This propeller turns anticlockwise, seen from above, on two of a quadcopter's four motors, 20,000 a year; it is 254 mm across, and the next disc's axis is 262 mm away. It must pull 24 N at a peak torque of 0.45 N m, and still pull at about 140 km/h at the motor's limit of 15,000 rpm. It sits on a flat 13 mm seat with four radial slots, 2.5 mm wide and 0.8 deep, that start 3.4 mm from the axis; a 5 mm shaft rises 17 mm above the seat, threaded M5 from 7.5 mm up, and takes a locknut 6.2 mm high with an 11.8 mm flange, all outdoors in damp or dry air.

At 250 turns a second, 140 km/h needs 156 mm a turn. I give the two blades a pitch of 152 mm, since a cambered section still pulls slightly past its pitch; the top speed is to be tested.

Glass-filled PA6 is moulded to the finished blade shape. At 15,000 rpm a blade pulls on the hub with about 880 N, so it thickens from 1 mm at the tip to 5.4 at the root and flares into the hub. The sections are stacked at different heights so that this pull offsets the bending of the thrust. From 48 mm radius to the tip the chord line rises by 2.9 mm: beyond 48 mm about 680 N then pulls some 0.8 mm above the middle of the section there, which takes off about 0.5 N m, as much as the thrust puts on. A chord line that sank by 1.6 mm instead would bring this pull some 1.2 mm below that middle, and add about 0.8 N m to the thrust's 0.5. The chord is widest, 28 mm, at 48 mm radius, and the edges keep a 0.8 mm land that the mould can fill.

The hub is 10 mm high: the nut then bears above the thread's start and still fits on the shaft. Four dogs, 2.3 mm wide and 0.7 deep, carry the torque at 0.45 / 0.0051 / 4 = 22 N each. Curved pockets from below keep the hub's walls even.

CAD program (CadQuery, mm):

```python
"""Propeller CCW."""

import math
import cadquery as cq

DOGS = 4
DOG_R = 5.1
DOG_L = 3.2
DOG_W = 2.3
DOG_H = 0.7
PROP_D, PROP_PITCH, HUB_D, HUB_H, HUB_BORE = 254, 152, 20, 10, 5.1
HUB_EDGE, HUB_DRAFT = 1.2, 1.5
HUB_CORE_R, HUB_CORE_W, HUB_CORE_H, HUB_CORE_ARC = 6.9, 2.2, 7.5, 50  # curved pockets from below, between four ribs that carry the dogs
BLADE_LAND, BLADE_RISE, CAMBERED_FROM = 0.8, 1, 35  # edge thickness; coning from hub to tip; the underside is flat from this radius
# The last figure of each row lifts its section: the outer blade rises, so that its pull offsets the bending of its thrust
BLADE = [(13, 14.5, 5.4, 22, 0.9), (18, 16.5, 4.8, 31, 0.9), (25, 21.5, 4.2, 37, 0.9), (35, 26.5, 3.5, None, 1.1), (48, 28, 2.9, None, 1.1), (63, 27, 2.5, None, 1.65),
         (78, 24.5, 2.2, None, 2.1), (92, 21, 1.9, None, 2.4), (105, 17, 1.6, None, 2.75), (115, 13, 1.4, None, 3), (122, 9, 1.2, None, 3.2), (PROP_D / 2, 4, 1, None, 3.4)]
ROOT = [((6, 14.5, 7.6, 2, 0.4), 6), ((9.2, 16.4, 8.1, 3, 0.4), 6), ((10.2, 15.8, 7, 10, 0.6), 3.4), ((11.3, 14.8, 6.1, 16, 0.8), 1.8)]


def blade_station(row):
    """Radius, half the chord in plan, the chord line's slope and height, and the thickness."""
    r, chord, thick, angle, lift = row
    angle = math.radians(angle) if angle else math.atan(PROP_PITCH / (2 * math.pi * r))
    return r, chord * math.cos(angle) / 2, math.tan(angle), HUB_H / 2 + lift + BLADE_RISE * r / (PROP_D / 2), thick


def blade_section(row, hand, land=BLADE_LAND, bent=False):
    """An aerofoil with a land at both edges, flat or bent round the axis; hand 1 leads toward +y."""
    r, half, slope, z, thick = blade_station(row)
    under = max(0.0, 1 - r / CAMBERED_FROM) * 0.5  # the root fills out below
    shares = (0, 0.06, 0.16, 0.3, 0.5, 0.75, 1)
    swell = (0, 0.42, 0.82, 1, 0.88, 0.5, 0)
    chord = [(half * (1 - 2 * f), s * (thick - land)) for f, s in zip(shares, swell)]
    top, low = (
        [cq.Vector(r - bent * y * y / (2 * r), hand * y, z + slope * y + way * (land / 2 + camber * part)) for y, camber in chord]
        for way, part in ((1, 1 - under), (-1, under))
    )
    return cq.Wire.assembleEdges([
        cq.Edge.makeSpline(top, parameters=shares),
        cq.Edge.makeLine(top[-1], low[-1]),
        cq.Edge.makeSpline(low[::-1], parameters=[1 - f for f in shares[::-1]]),
        cq.Edge.makeLine(low[0], top[0]),
    ])


def hub_core():
    """One of the four pockets under a propeller's hub, centred on +x."""
    half = math.radians(HUB_CORE_ARC / 2)
    c, s = math.cos(half), math.sin(half)
    cap = HUB_CORE_W / 2
    inner, outer = HUB_CORE_R - cap, HUB_CORE_R + cap
    tip_x, tip_y = HUB_CORE_R * c - cap * s, HUB_CORE_R * s + cap * c
    return (
        cq.Workplane("XY")
        .moveTo(outer * c, -outer * s)
        .threePointArc((outer, 0), (outer * c, outer * s))
        .threePointArc((tip_x, tip_y), (inner * c, inner * s))
        .threePointArc((inner, 0), (inner * c, -inner * s))
        .threePointArc((tip_x, -tip_y), (outer * c, -outer * s))
        .close()
        .extrude(HUB_CORE_H, taper=1)
    )


hand = 1

root = [blade_section(row, hand, land, k > 0) for k, (row, land) in enumerate(ROOT)]
blade = cq.Workplane(obj=cq.Solid.makeLoft([*root, *[blade_section(row, hand, bent=k == 0) for k, row in enumerate(BLADE)]]))
draft = HUB_H / 2 * math.tan(math.radians(HUB_DRAFT))
prop = (
    cq.Workplane("XZ")
    .polyline([(0, 0), (HUB_D / 2 - draft, 0), (HUB_D / 2, HUB_H / 2), (HUB_D / 2 - draft, HUB_H), (0, HUB_H)])
    .close()
    .revolve(360, (0, 0, 0), (0, 1, 0))
    .faces(">Z")
    .edges()
    .fillet(HUB_EDGE)
    .union(blade)
    .union(blade.rotate((0, 0, 0), (0, 0, 1), 180))
    .cut(cq.Workplane("XY").circle(HUB_BORE / 2).extrude(HUB_H))
)
core = hub_core()
for k in range(DOGS):
    prop = prop.cut(core.rotate((0, 0, 0), (0, 0, 1), 360 / DOGS * (k + 0.5)))

dogs = cq.Workplane("XY").polarArray(DOG_R, 0, 360, DOGS).slot2D(DOG_L, DOG_W).extrude(-DOG_H)

result = prop.union(dogs)
```
